- Rear half of the flared housing round a robot's electronics, in plain sight; 200 a year.
- Datum: robot's axis and floor, y back. It meets the front half at y = 0.
- Below: a plate with its top at z = 231, 417 mm wide with full, rounded corners, which fills the mouth. A rim under it ends at z = 225.
- Above: a round ring of 272 mm diameter, from z = 536, with a disc under it from z = 532.
- Two clips on the plate, two under the disc, and an M4 screw down through the ring into a lug hold it. Clips and lug are glued inside the shell, which needs no holes for them.
- Inside, it must clear a battery case with corners at (±47, 116) up to z = 485, and a switch shelf at z = 375 that reaches (±42, 131).
- A technician reaches the shelf through a hatch 144 mm wide, from z = 336 to an arched top at 490, with a finger notch 62 wide and 21 deep below it.
- Shoes, chairs and hands hit it; a lean of up to 250 N passes through it.

The shape has to go from a rounded square of about 430 mm to a 272 mm circle in 300 mm of height. That is a large, open, double-curved skin, and 200 a year won't pay for an injection mould of this size. I vacuum-form it in ABS, trim it, rout the hatch opening and paint it. The wall is to be 3 mm, and forming thins the sheet: a blank of 530 x 400 mm, or 0.21 m², is stretched to about 0.39 m² with the tool's ends and the flange. So the sheet starts at 6 mm, which leaves 6 x 0.21 / 0.39 = 3.2 mm on average, and less where it stretches most.

The housing parts at its widest plane, so the half draws straight off its tool toward the rear. Its edge stops 0.5 mm short of the plane, and with the front half that makes an even 1 mm seam. The flare fades out by about z = 470. From there the shell is round and matches the ring.

At z = 531 the top edge turns in by 3 mm on a 6 mm radius. This stiffens the free edge and hides the sheet's thickness beside the ring. The bottom edge hangs 4 mm above the rim. The hatch opening is 0.5 mm larger all round than the hatch's outline. The hatch's edges taper by 1° toward the rear, so the gap that shows grows from 0.6 mm at the top of its sides to 1.4 mm at its foot. How the curved wall takes a 250 N lean is still to be tested.

CAD program (FreeCAD, mm):

```python
"""Bell rear."""

import math
import FreeCAD as App
import Part
from FreeCAD import Vector

WALL = 3
SEAM = 1
BODY_R, LIP, LIP_R = 136, 3, 6
BELL_Z, BELL_TOP = 229, 531
BELL_ROWS = [(189, 238, 238, 2.6, 0), (229, 214, 214, 2.6, 0), (269, 192, 192, 2.58, 0), (309, 173, 173, 2.5, 0), (349, 156, 156, 2.36, 0), (389, 144, 144, 2.18, 0),
             (429, 137, 137, 2.04, 0), (469, 136, 136, 2, 0), (509, 136, 136, 2, 0), (549, 136, 136, 2, 0), (589, 136, 136, 2, 0)]
HATCH_W = 144
HATCH_Z = 336
HATCH_EAVES = 470
HATCH_TOP = 490
HATCH_R = 16
HATCH_GAP = 0.5
FINGER_W = 62
FINGER_H = 21


def sin(degrees):
    return math.sin(math.radians(degrees))


def cos(degrees):
    return math.cos(math.radians(degrees))


def tan(degrees):
    return math.tan(math.radians(degrees))


def lathed(profile):
    """A solid of revolution about z from (radius, height) corners."""
    # The seam lies on the -y side, clear of the rear shell.
    points = [Vector(0, -r, z) for r, z in profile]
    face = Part.Face(Part.makePolygon(points + points[:1]))
    return face.revolve(Vector(0, 0, 0), Vector(0, 0, 1), 360)


def spline(points, start, end):
    """A cubic spline through points at parameters 0, 1, 2 and so on, with the given derivatives at its ends."""
    last = len(points) - 1
    slopes, factors = [start], [0]
    for k in range(1, last):
        factor = 1 / (4 - factors[-1])
        slopes.append(((points[k + 1] - points[k - 1]) * 3 - slopes[-1]) * factor)
        factors.append(factor)
    slopes.append(end)
    for k in range(last - 1, 0, -1):
        slopes[k] = slopes[k] - slopes[k + 1] * factors[k]

    poles = [points[0], points[0] + start * (1 / 3)]
    for k in range(1, last):
        poles.append(points[k] * 2 - points[k + 1] + (slopes[k] * 2 + slopes[k + 1]) * (1 / 3))
    poles += [points[last] - end * (1 / 3), points[last]]

    curve = Part.BSplineCurve()
    curve.buildFromPolesMultsKnots(poles, [4] + [1] * (last - 1) + [4], [float(k) for k in range(last + 1)], False, 3)
    return curve.toShape()


def half_curve(row):
    """Half of a section, from +x round the rear to -x. Full sections lean in a little from the seam, for draft."""
    z, a, b, n, slope = row
    lean = 0.06 * (n - 2) * b
    points = []
    for k in range(17):
        c, s = cos(k * 180 / 16), abs(sin(k * 180 / 16))
        r = (abs(c) ** n + s ** n) ** (-1 / n)
        y = b * r * s
        points.append(Vector((a - lean * r * s) * r * c, y, z + slope * y))
    start, end = [Vector(-lean, way * b, way * b * slope) * (math.pi / 16) for way in (1, -1)]
    return spline(points, start, end)


def half_section(row, past):
    """The half section, closed a distance past the seam."""
    z, a, _, _, slope = row
    y = -past
    corners = [Vector(-a, 0, z), Vector(-a - past * tan(3), y, z + slope * y),
               Vector(a + past * tan(3), y, z + slope * y), Vector(a, 0, z)]
    return Part.Wire([half_curve(row)] + [Part.makeLine(p, q) for p, q in zip(corners, corners[1:])])


def fuller(n, a, wall):
    """The fullness of a section's inside, so that its wall is as thick in the corners as at the sides."""
    return n + 2 * wall / a * n * n * (1 - 2 ** (1 / n - 0.5))


def inside(rows, wall):
    """The rows of the room behind a wall."""
    out = []
    for k, (z, a, b, n, slope) in enumerate(rows):
        p, q = rows[max(k - 1, 0)], rows[min(k + 1, len(rows) - 1)]
        across, deep = [wall * math.hypot(1, (q[i] - p[i]) / (q[0] - p[0])) for i in (1, 2)]
        out.append((z, a - across, b - deep, fuller(n, a, wall), slope))
    return out


def half_body(rows, past):
    return Part.makeLoft([half_section(row, past) for row in rows], True, False, False, 8)


def turned_in(body, z, wall):
    """A shell's body, with its top edge turned in at z."""
    r, corner = BODY_R - LIP - wall * math.sqrt(2), z - (LIP + wall * tan(22.5))
    shell = body.common(lathed([(0, z + 60), (r - 60, z + 60), (r + 250, z - 250), (r + 250, z - 700), (0, z - 700)]))
    edges = [e for e in shell.Edges if all(abs(p.z - corner) < 1.5 for p in e.discretize(3))]
    return shell.makeFillet(LIP_R - wall, edges)


def bell_solid(wall=0):
    return turned_in(half_body(inside(BELL_ROWS, wall), 10 + wall), BELL_TOP, wall)


def hatch_prism(grow=0, y0=60, y1=320):
    """The hatch seen from behind, drawn through the rear wall: round corners and an arched top."""
    half, rise = HATCH_W / 2, HATCH_TOP - HATCH_EAVES
    arch_r = (half ** 2 + rise ** 2) / (2 * rise)
    r = HATCH_R + grow

    # Centres of the round corners, and the angle at which the upper ones meet the arch
    x = half - HATCH_R
    low = HATCH_Z + HATCH_R
    angle = math.degrees(math.acos(x / (arch_r - HATCH_R)))
    high = HATCH_TOP - arch_r + (arch_r - HATCH_R) * sin(angle)

    def corner(side, z, degrees):
        return Vector(side * (x + r * cos(degrees)), y0, z + r * sin(degrees))

    edges = [
        Part.makeLine(corner(-1, low, -90), corner(1, low, -90)),
        Part.Arc(corner(1, low, -90), corner(1, low, -45), corner(1, low, 0)).toShape(),
        Part.makeLine(corner(1, low, 0), corner(1, high, 0)),
        Part.Arc(corner(1, high, 0), corner(1, high, angle / 2), corner(1, high, angle)).toShape(),
        Part.Arc(corner(1, high, angle), Vector(0, y0, HATCH_TOP + grow), corner(-1, high, angle)).toShape(),
        Part.Arc(corner(-1, high, angle), corner(-1, high, angle / 2), corner(-1, high, 0)).toShape(),
        Part.makeLine(corner(-1, high, 0), corner(-1, low, 0)),
        Part.Arc(corner(-1, low, 0), corner(-1, low, -45), corner(-1, low, -90)).toShape(),
    ]
    return Part.Face(Part.Wire(edges)).extrude(Vector(0, y1 - y0, 0))


def finger_prism(y0=60, y1=320):
    box = Part.makeBox(FINGER_W, y1 - y0, 2 * FINGER_H, Vector(-FINGER_W / 2, y0, HATCH_Z - FINGER_H))
    return box.makeFillet(FINGER_H / 2, [e for e in box.Edges if e.BoundBox.YLength > (y1 - y0) / 2])


def bell_half():
    room = Part.makeBox(600, 300 - SEAM / 2, BELL_TOP - BELL_Z, Vector(-300, SEAM / 2, BELL_Z))
    return bell_solid().common(room).cut(bell_solid(WALL))


shell = bell_half()
shell = shell.cut(hatch_prism(HATCH_GAP))
shell = shell.cut(finger_prism())

result = shell
Part.show(result)
```
